This rod joins a piston to a clamp arm and turns the arm as it travels; 1,200 a year. Going out 21 mm, it runs straight for 10 mm, then turns 90 degrees anticlockwise, seen from the arm.

Datum: the face where the piston seats, rod drawn in.
- Behind: the piston, 16 mm long, with a 9 mm seat 4 mm deep, then M8.
- At 27.4 mm: a fixed 3.95 mm pin, bearing at radius 6.5, tip at 5.1.
- At 55 mm: the front cover with a 12.01 mm bush, then a rod seal. A bumper washer, 11.2 x 18 x 2, travels with the rod and stops on the cover.
- From 84.9 to 104.9 mm: the arm's 1:6 conical bore, 11.8 mm at its mouth, drawn on by an M6 screw.

The rod enters a 20 mm bore from behind; air must pass it. Bending reaches 26 N m, and the pin can push 1,970 N. Our mills have no powered fourth axis.

The pin needs a hard groove and the seal a smooth journal, so I separate them. A 16 mm section, 32 mm long, carries the groove and never reaches the bush. Air passes round it in the 20 mm bore.

The groove is 4 mm wide and 4.2 mm deep, with 1.5 mm root radii. Its helix lies at 47 degrees to the axis, and it runs on 1 mm past each end of travel, so the pin never strikes an end. It is milled in steps on an indexing head.

The steel is 16MnCr5, turned, case hardened and ground. The journal is ground to 11.95 mm and chromed to 11.97. An 11.4 mm undercut gives the wheel its run-out and holds the bumper.

The cone sets the arm at any angle and leads the rod into its seal. It ends 1.5 mm short of the arm's outer face, so the screw can draw it tight. Bending at the arm's mouth, over the tapping hole, is about 165 MPa.

The part in build123d (millimetres):

```python
"""Cam rod."""

import math
from build123d import *

ROD_D = 12
CLAMP_STROKE = 10  # straight
SWING_STROKE = 11  # turning
STROKE = CLAMP_STROKE + SWING_STROKE
SWING = 90
FIT = 0.04  # play of running and locating fits, off the shaft
EDGE = 0.3  # broken edges
M6 = 6
M6_CORE = 5
M8 = 8
BODY_L = 105.5
CIRCLIP_GROOVE_W = 1.1
CIRCLIP_GROOVE_AT = 3
FLANGE_AT = CIRCLIP_GROOVE_AT + CIRCLIP_GROOVE_W  # from each end of the body
GUIDE_AT = 58
BUMPER_T = 2
CAP_L = 8.5
PISTON_AT = FLANGE_AT + CAP_L + BUMPER_T
PISTON_L = 16
ROD_AT = PISTON_AT + PISTON_L
JOURNAL_D = ROD_D - 0.05
SPIGOT_D, SPIGOT_L = 9, 3
RELIEF_D, RELIEF_W = 6.2, 2.5
STUD_LEAD = (M8 - RELIEF_D) / 2
STUD_L = 15
SHOULDER_R = 0.4
UNDERCUT_D, UNDERCUT_RAMP = 11.4, 0.6  # the wheel's run-out, which seats the front bumper
ROD_THREAD, ROD_DRILLED = 16, 19
CAM_D, CAM_L = 16, 32
CAM_W, CAM_DEPTH, CAM_ROOT_R = 4, 4.2, 1.5  # its rims are broken by 0.2
CAM_R = 6.5  # where the follower bears: half way up flanks that run from 5.3 to 7.6
CAM_HELIX = 47
CAM_EASE = 0.08  # the helix is this much wider: only the straight run sets the clamped angle
CAM_OVERRUN = 1
CAM_RISE = math.radians(SWING) * CAM_R
CAM_BLEND_R = (SWING_STROKE - CAM_RISE / math.tan(math.radians(CAM_HELIX))) / math.tan(math.radians(CAM_HELIX / 2))
ARM_AT = BODY_L + 20.5
ARM_T = 9.5
HUB_L = 20
CONE_RATIO, CONE_MOUTH_D, CONE_PRESS = 6, 11.8, 0.02
CONE_SMALL_D = CONE_MOUTH_D - HUB_L / CONE_RATIO
DRAW_ROOM = 1.5  # between the rod's end and the washer
ROD_L = ARM_AT + ARM_T - DRAW_ROOM - ROD_AT
ROD_END_D = CONE_SMALL_D + DRAW_ROOM / CONE_RATIO + CONE_PRESS
CONE_AT = ROD_L - (JOURNAL_D - ROD_END_D) * CONE_RATIO
ON_BASE = (Align.CENTER, Align.CENTER, Align.MIN)


def half_section(*points):
    """The sketch of a turned piece, from (diameter, z) corners."""
    with BuildSketch(Plane.XZ) as sketch:
        with BuildLine():
            Polyline([(d / 2, z) for d, z in points], close=True)
        make_face()
    return sketch.sketch


def ring_section(inner, outer, z, width):
    """The sketch of a plain ring or groove."""
    return half_section((inner, z), (outer, z), (outer, z + width), (inner, z + width))


def rims(part, d, *heights):
    """The circular edges of one diameter about Z at these heights."""
    circles = part.edges().filter_by(GeomType.CIRCLE)
    return [e for e in circles if abs(2 * e.radius - d) < 1e-4 and any((e.arc_center - Vector(0, 0, z)).length < 1e-4 for z in heights)]


def helix_at(stroke):
    """Degrees by which the groove leans from the axis at this stroke."""
    run = max(stroke - CLAMP_STROKE, 0)
    return math.degrees(math.asin(min(run / CAM_BLEND_R, math.sin(math.radians(CAM_HELIX)))))


def swing_at(stroke):
    """The cam's law: degrees that the rod has turned at this stroke."""
    helix, run = math.radians(helix_at(stroke)), max(stroke - CLAMP_STROKE, 0)
    rise = CAM_BLEND_R * (1 - math.cos(helix)) + (run - CAM_BLEND_R * math.sin(helix)) * math.tan(helix)
    return math.degrees(rise / CAM_R)


def cam_plane(stroke):
    """The plane across the groove where the follower stands at this stroke; X points away from the axis, Z along the groove."""
    return Plane(Rot(0, 0, -swing_at(stroke)) * Pos(CAM_R, 0, GUIDE_AT - ROD_AT - stroke) * Rot(180 - helix_at(stroke), 0, 0))


def cam_section(stroke, half=False):
    """The groove's section at this stroke, or one half of it; it reaches well out of the rod."""
    with BuildSketch(cam_plane(stroke)) as section:
        with Locations((CAM_D / 2 - CAM_DEPTH - CAM_R, 0)):
            RectangleRounded(CAM_DEPTH + 2 * CAM_ROOT_R, CAM_W + CAM_EASE * helix_at(stroke) / CAM_HELIX, CAM_ROOT_R, align=(Align.MIN, Align.CENTER))
        if half:
            split(bisect_by=Plane.XZ)
    return section.sketch


spigot, seat_end = SPIGOT_D - FIT, CAM_L + BUMPER_T
first, last = -CAM_OVERRUN, STROKE + CAM_OVERRUN
with BuildPart() as rod:
    Cylinder(CAM_D / 2, CAM_L, align=ON_BASE)
    journal = half_section((0, CAM_L), (UNDERCUT_D, CAM_L), (UNDERCUT_D, seat_end), (JOURNAL_D, seat_end + UNDERCUT_RAMP), (JOURNAL_D, CONE_AT), (ROD_END_D, ROD_L), (0, ROD_L))
    revolve(journal, Axis.Z)
    revolve(ring_section(0, spigot, 0, -SPIGOT_L), Axis.Z)
    revolve(ring_section(0, M8, 0, -STUD_L), Axis.Z)
    revolve(ring_section(RELIEF_D, spigot, -SPIGOT_L, -RELIEF_W), Axis.Z, mode=Mode.SUBTRACT)
    with Locations((0, 0, ROD_L)):
        CounterBoreHole(M6_CORE / 2, M6 / 2, ROD_THREAD, ROD_DRILLED)
    fillet(rims(rod, UNDERCUT_D, CAM_L) + rims(rod, spigot, 0), SHOULDER_R)
    chamfer(rims(rod, M8, -STUD_L), STUD_LEAD)
    chamfer(rims(rod, spigot, -SPIGOT_L) + rims(rod, CAM_D, 0, CAM_L) + rims(rod, ROD_END_D, ROD_L), EDGE)
    extrude(cam_section(first), CLAMP_STROKE - first, mode=Mode.SUBTRACT)
    loft([cam_section(k / 2) for k in range(2 * CLAMP_STROKE, 2 * last + 1)], mode=Mode.SUBTRACT)
    for stroke, way in ((first, 1), (last, -1)):
        end = cam_plane(stroke)
        revolve(cam_section(stroke, half=True), Axis(end.origin, way * end.x_dir), 180, mode=Mode.SUBTRACT)

result = rod.part
```
